- Removable cover over the equipment opening in a drone's pod.
- Opening, from a datum under the wing spar's middle: x -298 to 352 mm, up to 216 mm wide.
- The pod's outer face round it is smoothly double-curved, crowned at about z 304 mm, and has no step or recess. A foam seal on it is 0.8 mm thick when squeezed.
- Two latch catches, 16 x 44 mm, are bonded inside on the centreline at x 322 and -172.
- Satellite, radio and mobile antennas lie underneath and must work through it.
- The seal pushes with 45 N and the airflow lifts with 24 N at 20 m/s.
- In an emergency, springs throw it clear for a parachute, so it should be light.
- Staff remove it at every battery change. Sun and rain; 150 a year.

The antennas rule out metal, and the throw-off rules out weight. I form it in 1.4 mm ASA over a plug and paint it.

With no recess in the pod to sit in, the canopy simply follows the pod's surface 0.8 mm above it. That makes it a plain shell without a joggle or flange, and its double curvature gives the stiffness between the two catches. The total pull is 69 N.

It is about 705 mm long and 310 mm wide, so it laps past the opening all round, and rain has to cross a covered strip and the seal to get in. The outline is widest behind the nose and narrows to a rounded tail.

The edges are made for simple trimming. The rim at the nose lies in one plane and is cut off in one pass; each long side is routed square to a plane tilted at 45°, with the shell on an angle plate.

CAD program (build123d, mm):

```python
"""Canopy. It is drawn from the brief's datum and then moved: the result has its origin at that datum's x -313, z 146, and is tipped nose down by 1.1 degrees, so that the rim at the nose lies on z = 0."""

import functools
import math
from build123d import *

BOND = 0.2
ARM = (-52, 192, 37, 210, 19, 20, 0.7, 0.5, 0)
SPAN = [(0, -577, 40, 387, 145, 184, 30, 1.38, 0.52, 0),
        (37, -554, 40, 380, 145, 181, 30, 1.33, 0.52, 0),
        (72, -484, 47, 351, 145, 172, 30, 1.23, 0.52, 0),
        (107, -382, 81, 297, 145, 148, 28, 1.15, 0.52, 0),
        (137, -296, 112, 214, 150, 118, 26, 1.14, 0.52, 0),
        (163, -222, 139, 113, 208, 57, 23, 1.08, 0.5, 0),
        (203, -140, 167, 87, 219, 33, 21, 0.88, 0.5, 0),
        (270, -83, 181, 65, 215, 26, 20, 0.8, 0.5, 0),
        (350, -62, 190, 49, 212, 23, 20, 0.7, 0.5, 0),
        (445, -59, 191, 46, 211, 29, 21, 0.7, 0.5, 0),
        *[(y, *ARM) for y in (505, 550, 770, 805)],
        (835, -62, 197, 34, 208, 18, 19, 0.52, 0.43, 0),
        (864, -94, 203, 26, 203, 18, 20, 0.36, 0.3, 0),
        (912, -96, 203, 24, 202, 19, 21, 0.34, 0.25, 0),
        (960, -89, 200, 21, 202, 17, 17, 0.36, 0.3, 8),
        (981, -81, 179, -10, 191, 6, 6, 0.6, 0.5, 45),
        (997, -82, 159, -44, 171, 2, 2, 0.6, 0.5, 55)]
SKIN = 1.5
WEDGE = 0.05
FOOT = (20, 20)
HOOD_T = 1
KEEL_Z, HULL_DEPTH, HULL_Y = FOOT[1] + HOOD_T + SKIN, 250, (88, 152)  # flat belly, and the y between which its side rises
ROOT_Y = 384
PAST = 10
SHEET, GASKET = 1.4, 0.8
CANOPY = [(-320, -56, 149), (-317, -28, 149), (-315, 2, 149), (-305, 38, 148), (-276, 63, 153), (-196, 94, 183), (-80, 122, 228), (30, 148, 254), (90, 156, 252), (138, 152, 233), (174, 145, 206), (204, 139, 178), (240, 128, 162), (285, 122, 148)]
TRIM = Plane((0, 0, 0), x_dir=(1, 0, 0), z_dir=(0, 1, 1))  # the left edge is cut along this plane's normal
RIM = Plane((-313, 0, 146), x_dir=(1, 0, 0.02), z_dir=(-0.02, 0, 1))  # lower edge at the nose


def block(xs, ys, zs):
    return Solid.make_box(xs[1] - xs[0], ys[1] - ys[0], zs[1] - zs[0], Plane((xs[0], ys[0], zs[0])))


def faired(rows, s):
    """The row at s on the cubic B-spline that the control rows span; it starts and ends on the first and last."""
    rows = [[2 * a - b for a, b in zip(*rows[:2])], *rows, [2 * a - b for a, b in zip(*rows[:-3:-1])]]
    k = max(min(int(s), len(rows) - 4), 0)
    t = s - k
    shares = ((1 - t) ** 3, 3 * t ** 3 - 6 * t * t + 4, -3 * t ** 3 + 3 * t * t + 3 * t + 1, t ** 3)
    return [sum(w * v for w, v in zip(shares, column)) / 6 for column in zip(*rows[k:k + 4])]


def spline(points, **ends):
    return Edge.make_spline(points, parameters=list(range(len(points) + ends.get("periodic", 0))), **ends)


def fullness(t, aft, fore, wedge=0):
    """The height of an aerofoil, 0 to 1, at the share t of its chord from the trailing edge."""
    rise = t * math.hypot(t, wedge) ** (aft - 1) if wedge else t ** aft
    return rise * ((aft + fore) / aft) ** aft * ((1 - t) * (aft + fore) / fore) ** fore


@functools.cache
def span_row(s):
    y, *sizes = faired([(-SPAN[1][0], *SPAN[1][1:]), *SPAN], abs(s) + 1)
    return math.copysign(y, s), *sizes


def station(y):
    """The place along SPAN's rows that lies at y."""
    low, high = 0, len(SPAN) - 1
    for _ in range(40):
        s = (low + high) / 2
        low, high = (s, high) if span_row(s)[0] < abs(y) else (low, s)
    return math.copysign(s, y)


def skin_point(s, u, depth=0):
    """A point of section s, depth under the outer face; u runs from the leading edge, 0, to the trailing edge, 1 above and -1 below."""
    y, x0, z0, x1, z1, up, down, aft, fore, roll = span_row(s)
    t = math.cos(u * math.pi / 2)
    chord, middle, seam = z0 + t * (z1 - z0), (z0 + z1) / 2, BOND / 2 * (1 - t)
    if u >= 0:
        high = up * fullness(t, aft, fore, WEDGE) + seam
    else:  # the hull hangs under the section and is flattened at the keel, with a round bilge
        k = min(max((HULL_Y[1] - abs(y)) / (HULL_Y[1] - HULL_Y[0]), 0), 1)
        sag = down * fullness(t, 1.3 * aft, fore, WEDGE) + seam + HULL_DEPTH * k * k * (3 - 2 * k) * fullness(t, 1.8, 1.8, WEDGE)
        bilge = 0.6 * (chord - KEEL_Z)
        high = max(1 - abs(sag - chord + KEEL_Z) / bilge, 0) ** 3 * bilge / 6 - min(sag, chord - KEEL_Z)
    high += chord - middle
    point = Vector(x0 + t * (x1 - x0), y + high * math.sin(math.radians(roll)), middle + high * math.cos(math.radians(roll)))
    if depth != SKIN:
        across, along = skin_point(s + 0.01, u, SKIN) - skin_point(s - 0.01, u, SKIN), skin_point(s, u + 0.001, SKIN) - skin_point(s, u - 0.001, SKIN)
        point += across.cross(along).normalized() * (SKIN - depth)
    return point


def squared(s, points, end):
    """A loft's end section lies flat."""
    y, _, z0, _, z1, *_, roll = span_row(s)
    origin, normal = Vector(0, y, (z0 + z1) / 2), Vector(0, 1, 0).rotate(Axis.X, -roll)
    return [p - normal * normal.dot(p - origin) for p in points] if end else points


def skin_line(s, us, depth, end):
    return spline(squared(s, [skin_point(s, u, depth) for u in us], end))


def stations(y0, y1, per_row):
    s0, s1 = station(y0), station(y1)
    count = 2 * round((s1 - s0) * per_row / 2) + 1
    return [(s0 + (s1 - s0) * k / count, k in (0, count)) for k in range(count + 1)]


def band(face, back):
    return Wire([face, Edge.make_line(face @ 1, back @ 1), back, Edge.make_line(back @ 0, face @ 0)])


@functools.cache
def crown(depth, thickness):
    """A layer of the pod's top, from depth under the skin inward."""
    sections = []
    for s, end in stations(-PAST, 190, 4.5):
        sections.append(band(*(skin_line(s, [0.004 + k / 20 for k in range(19)], d, end) for d in (depth, depth + thickness))))
    return Solid.make_loft(sections)


def canopy_line(grow, count=80):
    """The canopy's left edge in the plane TRIM, moved outward by grow."""
    line = spline([Vector(p.X, p.Y) for p in (TRIM.to_local_coords(Vector(faired(CANOPY, k / 2))) for k in range(2 * len(CANOPY) - 1))])
    return [line @ (k / count) + (line % (k / count)).rotate(Axis.Z, 90) * grow for k in range(count + 1)]


@functools.cache
def hatch(grow, span=80):
    """The zone that the canopy's left half covers, widened by grow."""
    edge, step = canopy_line(grow), 100
    rim = [RIM.from_local_coords((x - RIM.origin.X, 0, -grow)) for x in (step, 420)]
    with BuildPart() as zone:
        with BuildSketch(Plane.XZ.offset(5)):
            Polygon((-380, 120), (step, 120), *[(p.X, p.Z) for p in rim], (rim[1].X, 330), (-380, 330), align=None)
        extrude(amount=250, dir=(0, 1, 0))
        with BuildSketch(TRIM):
            with BuildLine():
                for k in range(0, len(edge) - 1, span):
                    Spline(*edge[k:k + span + 1])
                Polyline(edge[-1], (edge[-1].X, 300), (-700, 300), (-700, edge[0].Y), edge[0])
            make_face()
        extrude(amount=500, dir=TRIM.z_dir, both=True, mode=Mode.SUBTRACT)
    return zone.part


def both_halves(left):
    """What lies left of the middle, and its mirror image."""
    with BuildPart() as whole:
        add(left)
        add(block((-600, 420), (0, ROOT_Y + 1), (0, 330)), mode=Mode.INTERSECT)
        mirror(about=Plane.XZ)
    return whole.part


with BuildPart() as canopy:
    add(RIM.to_local_coords(both_halves(crown(-GASKET - SHEET, SHEET) & hatch(0))))

result = canopy.part
```
